The body joins a hard tip and nose guards to a welded holder, in which the rock pick turns freely. Heights start at the holder face, positive toward the rock.
- Holder: bore 30.2–30.5 mm, 85 mm long, mouth chamfered 2 mm; average face pressure 50 MPa at most.
- Retaining band: 26 mm wide, 1.5 mm thick, gripping the bore; end float 1–3 mm.
- Tungsten carbide tip: 16 mm cylinder up to height 62.5, with six 0.07 mm ribs and a 1 mm base chamfer; 0.12 mm base pips end at height 45.5; point at 71.5.
- Eight tungsten carbide strips at 45°: 19.5 × 4.8 mm, rear round, 2.3–2.9 mm deep below the teeth, undersides chamfered 0.25 mm, on 0.12 mm pips. Tooth-base middles: height 52.7, radius 15.3, leaning 14°, skewed 10°.
- Peaks: 40 kN axial and 15 kN sideways at the point; 3 kN rearward per strip.
- Wet grit, −30 to 200 °C.
- 100,000 a year; one hardening step.

Side force governs the shank: 15 kN acting 73.5 mm from the root radius gives 416 MPa in a 30 mm section. I use 42CrMo4 at 42 HRC, tough enough for the shank.

Cold forging forms the head without turning a 51 mm bar down to 30 mm. Shank, seat and socket are then turned, and the skewed slots milled.

- The 51 mm flange spreads 40 kN to 39 MPa.
- Root R2 is as large as the holder's chamfer allows.
- The 28 mm groove gives 2 mm of float. Its 26 mm floor clears the band.
- The 29.5 mm tail collar cannot wedge when it enters crooked.
- Socket and slots are 0.24 mm wider than their carbides, for brazing.
- Slots close at the rear, to back the strips, and have R0.5 floor edges against quench cracks.
- The slot floors follow the strips' undersides, which leaves 2 mm of steel between slot and socket at the mouth.

The part in CadQuery (millimetres):

```python
"""Body."""

import cadquery as cq

SHANK_D, SHANK_L, ROOT_R = 30, 75, 2
TAIL_D, TAIL_L, TAIL_CHAMFER = 29.5, 7, 0.8  # under the shank's size, so that it cannot wedge in the bore
GROOVE_D, GROOVE_L, GROOVE_R = 26, 28, 0.8  # takes a split band 26 x 1.5, 32 across when free, at the machine
CENTRE_D, CENTRE_DEPTH = 4, 3.46  # 60 degree centre hole in the tail
FLANGE_D, FLANGE_T = 51, 10.5
FLARE_H, FLARE_R = 8, 35
CONE_D, NOSE_D, CROWN_R = 46, 25.5, 500
HEAD_L = 62.5
EDGE_R = 0.6
TIP_D = 16
SOCKET_DEPTH, SOCKET_R, SOCKET_CHAMFER = 17, 0.5, 0.3
BRAZE_GAP = 0.12  # under and round each carbide
STRIP_L = 19.5
STRIP_W = 4.8
STRIP_T, STRIP_WEDGE = 2.6, 2  # thinner toward the nose, to leave 2 of steel round the socket
SLOTS, SLOT_PHASE = 8, 17  # evenly spaced
SLOT_CIRCLE_D, SLOT_BELOW_NOSE = 30.6, 9.8
SLOT_LEAN, SLOT_SKEW = 14, 10
SLOT_RUNOUT = 5
SLOT_R = 0.5  # round the floor, against quench cracks
SOCKET_D, SLOT_W = TIP_D + 2 * BRAZE_GAP, STRIP_W + 2 * BRAZE_GAP
GROOVE_TOP = TAIL_L + GROOVE_L
FLANGE_TOP = SHANK_L + FLANGE_T
NOSE_Z = SHANK_L + HEAD_L
SOCKET_Z = NOSE_Z - SOCKET_DEPTH
SLOT_FRONT, SLOT_REAR = -STRIP_L / 2 - SLOT_RUNOUT, STRIP_L / 2 + BRAZE_GAP
ORIGIN, Y_AXIS, Z_AXIS = (0, 0, 0), (0, 1, 0), (0, 0, 1)
ON_CONE = cq.Location(
    (SLOT_CIRCLE_D / 2, 0, NOSE_Z - SLOT_BELOW_NOSE), Y_AXIS, 90 - SLOT_LEAN
) * cq.Location(ORIGIN, Z_AXIS, SLOT_SKEW)
STRIP_PLACES = [cq.Location(ORIGIN, Z_AXIS, SLOT_PHASE + k * 360 / SLOTS) * ON_CONE for k in range(SLOTS)]
STRIP_SOLE = cq.Location((0, 0, -STRIP_T), Y_AXIS, STRIP_WEDGE)
SLOT_FLOORS = [place * STRIP_SOLE * cq.Location((0, 0, -BRAZE_GAP)) for place in STRIP_PLACES]


def corners(*points):
    selector = cq.selectors.NearestToPointSelector((*points[0], 0))
    for point in points[1:]:
        selector = selector + cq.selectors.NearestToPointSelector((*point, 0))
    return selector


def body_section():
    """Half section of the turned body: x is the radius, y the height above the tail."""
    centre = [(0, CENTRE_DEPTH), (CENTRE_D / 2, 0)]
    tail, collar = [(TAIL_D / 2, z) for z in (0, TAIL_L)]
    step, root = [(SHANK_D / 2, z) for z in (GROOVE_TOP, SHANK_L)]
    groove = [(GROOVE_D / 2, z) for z in (TAIL_L, GROOVE_TOP)]
    seat, rim = [(FLANGE_D / 2, z) for z in (SHANK_L, FLANGE_TOP)]
    cone, nose = (CONE_D / 2, FLANGE_TOP + FLARE_H), (NOSE_D / 2, NOSE_Z)
    mouth, floor = [(SOCKET_D / 2, z) for z in (NOSE_Z, SOCKET_Z)]
    outline = (
        cq.Workplane("XY")
        .polyline([nose, mouth, floor, (0, SOCKET_Z), *centre, tail, collar, *groove, step, root, seat, rim])
        .radiusArc(cone, FLARE_R)
        .radiusArc(nose, -CROWN_R)
        .close()
    )
    return (
        cq.Sketch()
        .face(outline.val())
        .vertices(corners(tail)).chamfer(TAIL_CHAMFER).reset()
        .vertices(corners(mouth)).chamfer(SOCKET_CHAMFER).reset()
        .vertices(corners(collar, step, seat, nose)).fillet(EDGE_R).reset()
        .vertices(corners(*groove)).fillet(GROOVE_R).reset()
        .vertices(corners(root)).fillet(ROOT_R).reset()
        .vertices(corners(floor)).fillet(SOCKET_R).reset()
    )


def slot():
    """The room for one wear strip, open at the nose and round at the rear."""
    return (
        cq.Workplane("XY")
        .center((SLOT_FRONT + SLOT_REAR) / 2, 0)
        .slot2D(SLOT_REAR - SLOT_FRONT, SLOT_W)
        .extrude(2 * STRIP_T)
        .faces("<Z")
        .edges()
        .fillet(SLOT_R)
    )


half, room = body_section(), slot().val()
body = cq.Workplane("XZ").placeSketch(half).revolve(360, (0, 0, 0), (0, 1, 0))
for place in SLOT_FLOORS:
    body = body.cut(cq.Workplane(obj=room.moved(place)))

result = body
```
